Staff in wet gloves open and shut four header valves in a chemical cabinet, each by two turns of a spindle, without tools and with at most 50 N. From the valve's front face the 11.9 mm spindle stands out 13 mm and is crossed at 4 mm by a pin of 4 × 24 mm; four screw heads, 7 mm wide and 4.8 mm high, sit 28 mm beside and 17 mm above and below the axis and must stay within reach of a hex key, and the next spindle is 130 mm away. Shutting takes 1.4 N m, a strong hand may apply 5 N m, acid vapour is present, and 160 handles are needed a year.

At 54 mm across the flats the grip needs 1,400 / 54 = 26 N on each side, about half of what is allowed. Six lobes rounded at 18 mm give a wet glove something to push on, and the front edge has a 3 mm radius.

The lobes reach 28.4 mm from the axis. The screw heads begin at 29.3 mm, so a key passes beside the handle and the screws can be undone with it in place. The grip starts 8 mm from the valve's face, 3.2 mm clear of the heads.

Below it a 24 mm hub carries the cross pin over its full length, so no pin end sticks out. At 5 N m each side of the hub takes 5,000 / 18 = 278 N on 4 × 6 mm, or 12 MPa, which PVDF bears. The bore is blind and leaves 6.5 mm of closed front.

It is milled from PVDF plate, which stands the vapour without paint.

The part in CadQuery (millimetres):

```python
"""Handwheel. z runs out along the spindle, and the valve's front face lies at z = 60."""

import math

import cadquery as cq

BONNET_TOP = 60
SPINDLE_D = 12
SPINDLE_TOP = 73
HANDLE_AF, HANDLE_LOBE, HANDLE_Z, HANDLE_TOP, HANDLE_HUB, GRIP_R = 54, 18, 68, 80, 24, 3
HANDLE_PIN_D = 4
HANDLE_PIN_Z = 64


def lobed_grip(across_flats, lobe, bottom, top):
    return (
        cq.Workplane("XY", origin=(0, 0, bottom))
        .transformed(rotate=(0, 0, 30))
        .polygon(6, across_flats / math.cos(math.radians(30)))
        .extrude(top - bottom)
        .edges("|Z")
        .fillet(lobe)
        .faces(">Z")
        .edges()
        .fillet(GRIP_R)
    )


grip = lobed_grip(HANDLE_AF, HANDLE_LOBE, HANDLE_Z, HANDLE_TOP)

foot = BONNET_TOP + 0.1
hub = cq.Workplane("XY", origin=(0, 0, foot)).circle(HANDLE_HUB / 2).extrude(HANDLE_Z - foot)
bore = (
    cq.Workplane("XY", origin=(0, 0, foot))
    .circle(SPINDLE_D / 2)
    .extrude(SPINDLE_TOP + 0.5 - foot)
)
pin_hole = (
    cq.Workplane("YZ", origin=(0, 0, HANDLE_PIN_Z))
    .circle(HANDLE_PIN_D / 2)
    .extrude(HANDLE_HUB, both=True)
)
handle = grip.union(hub).cut(bore).cut(pin_hole)

result = handle
```
